A toy robot's head closes round its neck from front and back; this is the back half. Heights are above the floor; the seam is an upright plane across the head, and y is measured from its middle, in mm.

- At the seam the head is 100 wide and reaches from height 73 to 128.5. On top, the front half reaches 11 behind the seam over y ±16, tapering out to ±30.
- The front half's screw posts end 4 ahead of the seam, at y ±21.5, heights 86 and 113, bored for 2.6 x 8 screws. Inside, its edge has a rebate 1.1 deep and 1.7 long, except at the neck, the ears and the top.
- The neck, 26 x 22, stands centred on the seam, with a wider flange above height 76.2.
- Ear caps, 34 x 11.4, are trapped in the seam at height 100.3, each by a flange 39 x 14.4 and 1.2 thick inside the skin.
- A circuit board 1.2 thick lies at height 101, to 12 behind the seam, and needs support.
- A 28 mm speaker, 5 deep, must sound backward.

A light ladder leans on the back. 100,000 a year, indoors.

The shell is drawn backward from the seam, so nearly everything inside has to stand along that direction. It is injection-moulded ABS with a 2.2 mm skin; two slides form the ear openings. A lip of half the skin's thickness, 1.5 mm long, enters the front half and keeps the seam level.

Four hollow posts run forward and end 4 mm past the seam, against the front half's posts. The screws go in from behind, deep inside the posts, so short 8 mm ones do and the face stays clean.

The speaker lies on a ring 30.5 mm behind the seam, between four small posts, and is glued. Five slots, 2 mm wide, give it about 180 mm² of opening, with bars too close for a finger. Two upright webs have 1.4 mm slots for the board's rear edge. The neck and ear openings are half in each shell, so closing the head traps both. A sunken hatch on top keeps the same wall behind it, except under its five shallow flutes, where as little as 1.3 mm is left.

The model, in FreeCAD:

```python
"""Head rear. x points forward, y to the robot's left, z up from the floor; the seam lies at x = 16."""

import FreeCAD as App
import Part
from FreeCAD import Vector
from math import atan2, cos, dist, radians, sin, sqrt, tan

WALL, RIB = 1.6, 1.2
DRAFT, LEAST_DRAFT, SHUT_OFF = 1, 0.6, 4  # the last on edges along which one half of the mould shuts on the other
ROOT = 0.4
BIG = dict(clear=2.9, well=5.5)  # tapping screws of the body
SEAM_X = 16
NECK = (26, 22)
NECK_FLANGE_Z = 76.2
BOARD_T = 1.2
HEAD_SIDE = [(11, 128.6), (32, 127.6), (47.5, 122.3), (56.6, 106), (54.6, 89.5), (46, 78.8), (33, 74.3), (16, 73), (-4, 74.5), (-19.5, 80), (-30, 100), (-37, 115), (-29.5, 124.3), (-10, 127.4)]
HEAD_ROWS = [(0, 0), (12, 0.005), (23, 0.025), (32, 0.07), (39, 0.17), (43.5, 0.36), (47, 0.63), (49.3, 0.92), (50.4, 1.25)]  # y, share of the shoulder
HEAD_SHOULDER = (17, 10.5, 8.5, 14.5)  # rear, front, bottom, top
HEAD_Y, HEAD_WALL, HEAD_ROOT, LIP = 50, 2.2, 0.5, 1.5
SEAM_STEP = [(SEAM_X + 1, -30.3, 0), (SEAM_X + 1, 30.3, 0), (5, 16, 0), (5, -16, 0)]
EYE_Z = 99
EAR_Z = 100.3
EAR_L = 34
EAR_H = 11.4
HATCH_X, HATCH_Y, HATCH_Z, HATCH_SINK, LOUVRE_PITCH = -10.5, 28, 118, Vector(2.2, 0, -1.2), 10
HEAD_SCREWS, HEAD_JOINT = [(y, z) for y in (-21.5, 21.5) for z in (86, 113)], 20
SPEAKER_X, SPEAKER_Z, SPEAKER_D = -14.5, 99, 28
HEAD_BOARD, HEAD_BOARD_Z = (4, 41, -33, 33), EYE_Z + 2  # its lamps hang under it, at the middle of the eyes
TOP_VIEW = App.Placement()
SIDE_VIEW = App.Placement(Vector(0, 0, 0), App.Rotation(Vector(1, 0, 0), 90))  # sketch x, z; depth is -y
FRONT_VIEW = App.Placement(Vector(0, 0, 0), App.Rotation(Vector(1, 1, 1), 120))  # sketch y, z; depth is x


def slope(angle):
    return tan(radians(angle))


def rect(x0, x1, y0, y1, r=0):
    return [(x0, y0, r), (x1, y0, r), (x1, y1, r), (x0, y1, r)]


def flipped(corners, side):
    return [(x, side * y, r) for x, y, r in corners]


def outline(corners, z, inset=0, least=0.2):
    """The wire of a polygon (x, y, corner radius) at height z, drawn in by inset."""
    points = [Vector(x, y, z) for x, y, _ in corners]
    hand = sum(a.cross(b).z for a, b in zip(points, points[1:] + points[:1]))
    bends = []
    for k, here in enumerate(points):
        back = (points[k - 1] - here).normalize()
        on = (points[(k + 1) % len(points)] - here).normalize()
        half, inward = back.getAngle(on) / 2, (back + on).normalize()
        moved = inset if on.cross(back).z * hand > 0 else -inset
        tip, r = here + inward * (moved / sin(half)), corners[k][2] and max(corners[k][2] - moved, least)
        bends.append((tip + back * (r / tan(half)), tip + inward * (r / sin(half) - r), tip + on * (r / tan(half)), r))
    edges = []
    for (start, middle_point, end, r), following in zip(bends, bends[1:] + bends[:1]):
        if r:
            edges.append(Part.Arc(start, middle_point, end).toShape())
        if (following[0] - end).Length > 1e-5:
            edges.append(Part.LineSegment(end, following[0]).toShape())
    return Part.Wire(edges)


def pad(corners, z0, z1, draft=DRAFT, on=TOP_VIEW):
    """Extrudes an outline from z0 to z1. It narrows on its way by the draft; a negative draft widens it."""
    start = outline(corners, z0)
    if draft:
        end = outline(corners, z1, abs(z1 - z0) * slope(draft))
        solid = Part.makeLoft([start, end], True, True)
    else:
        solid = Part.Face(start).extrude(Vector(0, 0, z1 - z0))
    solid.Placement = on
    return solid


def turned(steps, at):
    """Cones or cylinders along x between two (diameter, x), one at each (y, z)."""
    (d0, x0), (d1, x1) = steps
    solids = []
    for y, z in at:
        if d0 == d1:
            solid = Part.makeCylinder(d0 / 2, x1 - x0, Vector(y, z, x0))
        else:
            solid = Part.makeCone(d0 / 2, d1 / 2, x1 - x0, Vector(y, z, x0))
        solid.Placement = FRONT_VIEW
        solids.append(solid)
    return solids


def boss(at, d, x0, x1, draft=LEAST_DRAFT):
    """Bosses along x that are d across at their free end x1, and thicker at x0."""
    return turned([(d + 2 * abs(x1 - x0) * slope(draft), x0), (d, x1)], at)


def middle(edge):
    return edge.valueAt((edge.FirstParameter + edge.LastParameter) / 2)


def new_edges(shape, parts):
    """The edges along which the parts meet: those of the shape that lie on no edge of a part."""
    old = Part.Compound([edge for part in parts for edge in part.Edges])
    return [edge for edge in shape.Edges if Part.Vertex(middle(edge)).distToShape(old)[0] > 0.01]


def head_body(wall=0):
    """The head's skin, or what lies a wall inside it: its side view, shrinking toward two flat cheeks."""
    xs, zs = zip(*HEAD_SIDE)
    rear, front, bottom, top = HEAD_SHOULDER
    start = HEAD_SIDE.index((-30, 100))
    steps = [sum(dist(a, b) for a, b in zip(HEAD_SIDE[:n], (HEAD_SIDE * 2)[1:])) for n in range(len(HEAD_SIDE) + 1)]
    steps = [s - steps[start] for s in steps[start:-1]] + [s + steps[-1] - steps[start] for s in steps[: start + 1]]
    sections = {}
    for k, (y, share) in enumerate(HEAD_ROWS):
        (y0, share0), (y1, share1) = HEAD_ROWS[max(k - 1, 0)], HEAD_ROWS[min(k + 1, len(HEAD_ROWS) - 1)]
        lean = atan2((share1 - share0) * sum(HEAD_SHOULDER) / 4, y1 - y0) * bool(y)
        along = lambda v, all_v, low, high: v + share * (low - (low + high) * (v - min(all_v)) / (max(all_v) - min(all_v)))
        points = [Vector(along(x, xs, rear, front), y - wall * sin(lean), along(z, zs, bottom, top)) for x, z in HEAD_SIDE]
        inward = [(b - a).cross(Vector(0, -1, 0)).normalize() for a, b in zip(points[-1:] + points, points[1:] + points[:1])]
        points = [p + n * (wall * cos(lean)) for p, n in zip(points, inward)]
        for side in (-1, 1):
            curve = Part.BSplineCurve()
            curve.interpolate(Points=[Vector(p.x, side * p.y, p.z) for p in points[start:] + points[:start]], PeriodicFlag=True, Parameters=steps)
            sections[side * y] = Part.Wire([curve.toShape()])
    half, fall = HEAD_Y - wall, 60 * slope(LEAST_DRAFT)
    cheeks = [Vector(SEAM_X + dx, side * y, 60) for side in (-1, 1) for dx, y in ((-60, half - fall), (0, half), (60, half - fall))[::side]]
    between = Part.Face(Part.makePolygon(cheeks + cheeks[:1])).extrude(Vector(0, 0, 80))
    loft = Part.makeLoft([sections[y] for y in sorted(sections)], True, False, False, 8)
    return loft.common(between).Solids[0]


def front_zone():
    """What belongs to the front shell: all ahead of the seam, which steps back on top of the head."""
    return [pad(rect(SEAM_X, 120, -90, 90), 30, 170, 0), pad(SEAM_STEP, 120, 170, 0)]


def lip_zone(reach, margin):
    zone = pad(rect(SEAM_X - 1, SEAM_X + reach, -60, 60), 60, 140, 0)
    return zone.cut([
        pad(rect(0, 30, -32 - margin, 32 + margin), 118, 140, 0),
        pad(rect(0, 30, -16 - margin, 16 + margin), 60, 80, 0),
        pad(rect(0, 30, -70, 70), EAR_Z - 9.5 - margin, EAR_Z + 9.5 + margin, 0),
    ])


def seam_notch(middle_y, length, width, r, lean):
    """An opening across the seam, drafted into both shells."""
    side = [(-length / 2, width / 2, r), (0, width / 2 + length / 2 * slope(lean), 0), (length / 2, width / 2, r)]
    return [(SEAM_X + x, middle_y + y, r) for x, y, r in side + flipped(side, -1)[::-1]]


EAR_OPENING = seam_notch(EAR_Z, EAR_L + 0.3, EAR_H + 0.2, EAR_H / 2, LEAST_DRAFT + 0.1)
NECK_OPENING = seam_notch(0, NECK[0] + 0.2, NECK[1] - 0.2, 3, SHUT_OFF)  # its four corners hold the neck
EAR_FLANGE_Y = HEAD_Y - HEAD_WALL - 0.3


def inner_ribs(side, root, board_end):
    """Cut from the shell's room, from the seam to the far wall: a web that takes the head board, and a rib behind the ear."""
    web = pad(rect(side * 21.5 - RIB / 2, side * 21.5 + RIB / 2, 87, 113), HEAD_BOARD[0] + 4, root, -LEAST_DRAFT, FRONT_VIEW)
    web = web.cut(pad(rect(-30, 30, HEAD_BOARD_Z - 0.05, HEAD_BOARD_Z + BOARD_T + 0.15), board_end, SEAM_X, -LEAST_DRAFT, FRONT_VIEW))
    rib = pad(rect(side * 43.8, side * 52, EAR_Z - RIB / 2, EAR_Z + RIB / 2), SEAM_X - (EAR_L / 2 - 1), root, -LEAST_DRAFT, FRONT_VIEW)
    rib = rib.cut(pad(rect(side * (EAR_FLANGE_Y - RIB - 0.05), side * 53, 80, 120), SEAM_X - (EAR_L / 2 + 2.7), SEAM_X, -LEAST_DRAFT, FRONT_VIEW))
    return [web, rib]


skin, room = head_body(), head_body(HEAD_WALL)
shell = skin.cut(front_zone())
shell = shell.fuse(head_body(HEAD_WALL / 2 + 0.05).common(lip_zone(LIP, 0.3)))

# the sunken hatch
hatch = pad(rect(-HATCH_Y, HATCH_Y, HATCH_Z, 140, 2), HATCH_X, -45, -DRAFT, FRONT_VIEW)
shell = shell.cut(hatch.cut(skin.translated(HATCH_SINK)))
louvre_axis = Vector(cos(radians(27)), 0, sin(radians(27)))
for k in range(-2, 3):
    shell = shell.cut(Part.makeCylinder(4, 24, Vector(-28, k * LOUVRE_PITCH, 126.2) - louvre_axis * 12, louvre_axis))

hatch = pad(rect(-HATCH_Y - 2, HATCH_Y + 2, HATCH_Z - 1.7, 140, 4), HATCH_X + 2, -45, -LEAST_DRAFT, FRONT_VIEW)
core = room.cut(hatch.cut(room.translated(HATCH_SINK)))

# the speaker's seat
seat = turned([(SPEAKER_D + 1.2, -45), (SPEAKER_D + 0.6, SPEAKER_X)], [(0, SPEAKER_Z)])[0]
seat = seat.cut(turned([(SPEAKER_D - 3.2, -45), (SPEAKER_D - 2.5, SPEAKER_X)], [(0, SPEAKER_Z)])[0])
before, core = core, core.cut(seat)
core = core.makeFillet(HEAD_ROOT, new_edges(core, [before, seat]))
reach = SPEAKER_D / 2 + 1.15
core = core.cut(boss([(reach, SPEAKER_Z), (0, SPEAKER_Z + reach), (-reach, SPEAKER_Z), (0, SPEAKER_Z - reach)], 2, -45, SPEAKER_X + 2))

posts = boss(HEAD_SCREWS, 8.2, -45, HEAD_JOINT)
before, core = core, core.cut(posts)
core = core.makeFillet(HEAD_ROOT, new_edges(core, [before] + posts))

for side in (-1, 1):
    core = core.cut(inner_ribs(side, -45, HEAD_BOARD[0] - 0.1))
web_roots = [
    edge for edge in core.Edges
    if abs(abs(middle(edge).y) - HEAD_SCREWS[-1][0]) < RIB
    and middle(edge).x < SPEAKER_X
    and abs(edge.Vertexes[0].Z - edge.Vertexes[-1].Z) > 5
]
core = core.makeFillet(ROOT, web_roots)
shell = shell.cut(core)

shell = shell.fuse(boss(HEAD_SCREWS, 7.9, SEAM_X - 1, HEAD_JOINT, 2))
# drafted counterbores for the screws' heads, and their clearance holes
shell = shell.cut(boss(HEAD_SCREWS, BIG["well"], -45, HEAD_JOINT - WALL))
shell = shell.cut(turned([(BIG["clear"], HEAD_JOINT - WALL), (BIG["clear"], HEAD_JOINT)], HEAD_SCREWS))

for k in range(-2, 3):  # sound slots
    half, z = sqrt(11**2 - (4 * k) ** 2) - 1, SPEAKER_Z + 4 * k
    r = 1.005  # a hair over 1, so that the middle slot does not graze the seam line of the skin's surface at z = 100
    a, b = Vector(-40, -half, z - r), Vector(-40, half, z - r)
    c, d = Vector(-40, half, z + r), Vector(-40, -half, z + r)
    slot = Part.Wire([
        Part.LineSegment(a, b).toShape(),
        Part.Arc(b, Vector(-40, half + r, z), c).toShape(),
        Part.LineSegment(c, d).toShape(),
        Part.Arc(d, Vector(-40, -half - r, z), a).toShape(),
    ])
    shell = shell.cut(Part.Face(slot).extrude(Vector(SPEAKER_X - 1 + 40, 0, 0)))

for side in (-1, 1):
    shell = shell.cut(pad(EAR_OPENING, side * (EAR_FLANGE_Y - 0.5), side * 60, 0, SIDE_VIEW))
shell = shell.cut(pad(NECK_OPENING, 70, 78, 0))
shell = shell.cut(pad(NECK_OPENING, NECK_FLANGE_Z - 0.6, NECK_FLANGE_Z + 0.4, -40))  # clears the radius under the neck's flange

result = shell
Part.show(result)
```
